Round each filler of a drone's HDPE spray tank goes a collar that carries the hinged lid and seals against it, with pesticide sloshing below. With the origin in the middle of the tank's neck face and z up, the neck has an opening of 104 × 212 mm and is 276 mm long, with its outer wall at x = 85; the lid measures 190 × 296 mm, turns on 4 mm pins along y at x = -103, z = 4, with its ears just outside y = ±70, and has a 5 mm foam gasket whose underside lies at z = 18.5, from 3 to 16 mm in from the lid's edge. A 36 mm wide latch on the lid, pivoted at x = 103, z = 12, hooks under the collar at z = -12, a strainer basket hangs in the opening by its rim, and 2,000 collars are needed a year.

The collar must never leak at the tank, so I weld it on, and that fixes the material: HDPE, like the tank. Injection moulding gives the thin lip and the ears in one shot.

A 3 mm plate lies on the neck, with the tank's 104 × 212 mm opening in it; the strainer's rim rests round that. A skirt drops 12 mm over the neck and stiffens the plate. The sealing lip rises to z = 20, so it presses 1.5 mm into the 5 mm foam, or 30%.

The latch hooks under a ledge at the foot of the skirt. The ledge ends at x = 104.4, just beyond the latch's pivot, so the gasket's push pulls the hook further in. Three small gussets above the ledge lead the hook over it.

The hinge ears stand inside those of the lid. Their 3.9 mm holes grip the 4 mm pins. They run across the mould's draw, so they are drilled afterwards in a jig.

The part in build123d (millimetres):

```python
"""Filler collar."""

from collections import namedtuple
from functools import cache
from build123d import *

Hole = namedtuple("Hole", "at along d depth tap sink fine", defaults=(0, 0, 0))
PITCH = {3: 0.5, 4: 0.7, 5: 0.8, 6: 1, 8: 1.25, 10: 1.5, 12: 1.75}
SIDES = (1, -1)
MOULD_DRAFT = 1
FILLER = (104, 212, 20)
LID_SIZE = (190, 296)
LID_R = 32
LID_RIM = 22
COLLAR_T, COLLAR_DROP, COLLAR_LIP = 3, 12, 20
LID_HINGE = (-103, 4)
LID_LUG_Y = 70
LUG_T = 4
LID_PIN = 4
LATCH_L = 36.4
LEDGE_X = 104.4


def outline(points, radius=0):
    anticlockwise = sum(a[0] * b[1] - a[1] * b[0] for a, b in zip(points, [*points[1:], points[0]])) > 0
    with BuildSketch() as flat:
        Polygon(*(points if anticlockwise else points[::-1]), align=None)
        if radius:
            fillet(flat.vertices(), radius)
    return flat.sketch


def oblong(wide, high, radius=0, at=(0, 0)):
    return outline([(at[0] + x * wide / 2, at[1] + y * high / 2) for x, y in ((-1, -1), (1, -1), (1, 1), (-1, 1))], radius)


def rod(d, at, along, length, end_d=None):
    """A cylinder, or with end_d a cone."""
    plane = Plane(Vector(at), z_dir=Vector(along))
    return Solid.make_cone(d / 2, end_d / 2, length, plane) if end_d is not None else Solid.make_cylinder(d / 2, length, plane)


def prism(sketch, start, end, taper=0, edge=0, plane=Plane.XY):
    """The sketch drawn from start to end over the plane, narrowing by the taper, its far edge rounded."""
    way = Axis(plane.offset(start).origin, plane.z_dir * (end - start))
    with BuildPart() as body:
        extrude(plane.offset(start) * sketch, abs(end - start), dir=way.direction)
        if taper:
            draft(body.faces().sort_by(way)[1:-1], Plane(way.position, z_dir=way.direction), taper)
        if edge:
            fillet(body.faces().sort_by(way)[-1].edges(), edge)
    return body.part


def bores(holes):
    """The room that drills and taps leave; a thread is plain, and its drill goes on to the hole's depth."""
    cuts = []
    for h in holes:
        mouth, way = Vector(h.at), Vector(h.along)
        cuts.append(rod(h.d, mouth, way, h.tap or h.depth))
        if h.tap and h.depth > h.tap:
            cuts.append(rod(h.d - PITCH[h.d], mouth + way * h.tap, way, h.depth - h.tap))
        if h.sink:
            cuts.append(rod(h.sink, mouth, way, (h.sink - h.d) / 2 + 0.5, h.d - 1))
    return cuts


def lid_plan(inset):
    return oblong(LID_SIZE[0] - 2 * inset, LID_SIZE[1] - 2 * inset, LID_R - inset)


def ear(axis, foot, y0, y1, toward, rise=7):
    """A moulded ear round a pin along y. It stands on the parting at foot, and grows from a wall on the side 'toward'."""
    x, z = axis
    side = [(x - toward * 5.5, foot), (x - toward * 5, z + 5), (x + toward * 5, z + 5), (x + toward * 10, z + rise), (x + toward * 10, foot)]
    with BuildPart() as body:
        add(prism(outline(side), -y0 + 1, -y1 - 1, plane=Plane.XZ))
        add(prism(oblong(60, y1 - y0, at=(x, (y0 + y1) / 2)), foot, z + 10, MOULD_DRAFT), mode=Mode.INTERSECT)
    return body.part


COLLAR_HOLES = [Hole((LID_HINGE[0], s * (LID_LUG_Y + 1), LID_HINGE[1]), (0, -s, 0), LID_PIN - 0.1, LUG_T + 5) for s in SIDES]


@cache
def collar_moulding():
    with BuildPart() as collar:
        add(prism(lid_plan(0), -COLLAR_DROP, COLLAR_T, MOULD_DRAFT, 1.5))
        for s in SIDES:
            add(ear(LID_HINGE, -COLLAR_DROP, *sorted((s * LID_LUG_Y, s * (LID_LUG_Y - LUG_T - 1))), 1, -5))
        wall = LID_SIZE[0] / 2 - 1
        add(prism(oblong(LEDGE_X - wall, LATCH_L + 2, at=((LEDGE_X + wall) / 2, 0)), -COLLAR_DROP, COLLAR_T - COLLAR_DROP, MOULD_DRAFT))  # ledge for the latch
        gusset = prism(outline([(wall, COLLAR_T - COLLAR_DROP), (LEDGE_X - 0.3, COLLAR_T - COLLAR_DROP), (wall, 2)]), -2, 2, plane=Plane.XZ)  # the latch's lead-in
        gusset &= prism(oblong(40, 2.4, at=(wall, 0)), -COLLAR_DROP, COLLAR_T, MOULD_DRAFT)
        add([gusset.moved(Pos(0, y, 0)) for y in (-15, 0, 15)])
        add(prism(lid_plan(LID_RIM / 2 - 1.7), COLLAR_T, COLLAR_LIP, MOULD_DRAFT))
        add(prism(lid_plan(LID_RIM / 2 + 1.1), COLLAR_LIP, COLLAR_T, MOULD_DRAFT), mode=Mode.SUBTRACT)
        add(prism(lid_plan(COLLAR_T), -COLLAR_DROP, 0, MOULD_DRAFT), mode=Mode.SUBTRACT)
        add(prism(oblong(*FILLER), 0, COLLAR_T), mode=Mode.SUBTRACT)
    return collar.part


with BuildPart() as collar:
    add(collar_moulding())
    add(bores(COLLAR_HOLES), mode=Mode.SUBTRACT)

result = collar.part
```
